Each control surface on a drone's wing turns on a pin held by three of these lugs, which stand out behind the wing's rear spar.

Datum: the rear face of the spar.

- The pin is 3 mm stainless wire. Its axis is 18 mm behind the datum and lies along the span.
- Ahead of the datum there is 6 mm of plywood and then a 12 mm thick nylon block. Both can be slotted to suit.
- At the thinnest place the wing is 18 mm high inside, centred on the pin.
- The surface swings 25° up and down round the lug.
- A stalled servo pushes or pulls with up to 800 N fore and aft; up or down it is 250 N at most.
- -20 to 50 °C, rain.
- 720 a year, all alike.

With 720 a year and a flat shape, laser cutting from 4 mm sheet is the obvious route; only the eye needs a second step. It is reamed to 3.05 mm, so the pin turns without shake.

The eye has a 5 mm radius and runs into a 10 mm high body, well inside the 18 mm available. At the spar the body steps down to a 6 mm high tang, and the two shoulders set the 18 mm distance to the pin.

That step is the weakest section. 250 N × 18 mm on 6 × 4 mm gives 188 MPa, and 800 N of pull adds 33. 7075-T6 yields at more than twice the sum.

The tang is 19 mm long, so it passes through spar and block and ends 1 mm beyond. Bonded over 18 mm of its length, it carries the pull at 2.2 MPa. Chamfered corners lead it in.

The model, in OpenSCAD:

```openscad
// Hinge lug. Its eye is at the origin; its shoulder bears on the spar, reach ahead of it.

$fn = 96;

PLY = 6;
WING_END = 2600;
WING_HINGE = 2618;
LUG = 4;
HINGE_BLOCK = [16, 18, 12]; // span, height and depth
ARM_EYE = 5;

LUG_TANG = 6;
LUG_BORE = 3.05;
WING_TANG = PLY + HINGE_BLOCK[2] + 1; // through the rear spar and the hinge block
TANG_CHAMFER = 1;
reach = WING_HINGE - WING_END;
tang = WING_TANG;

module tang_profile(length, width, chamfer) {
    polygon([
        [0, -width / 2],
        [0, width / 2],
        [-length + chamfer, width / 2],
        [-length, width / 2 - chamfer],
        [-length, -width / 2 + chamfer],
        [-length + chamfer, -width / 2]
    ]);
}

module lug() {
    difference() {
        union() {
            circle(r = ARM_EYE);
            translate([-reach, -ARM_EYE])
                square([reach, 2 * ARM_EYE]);
            tang_profile(reach + tang, LUG_TANG, TANG_CHAMFER);
        }
        circle(d = LUG_BORE);
    }
}

linear_extrude(height = LUG)
    lug();
```
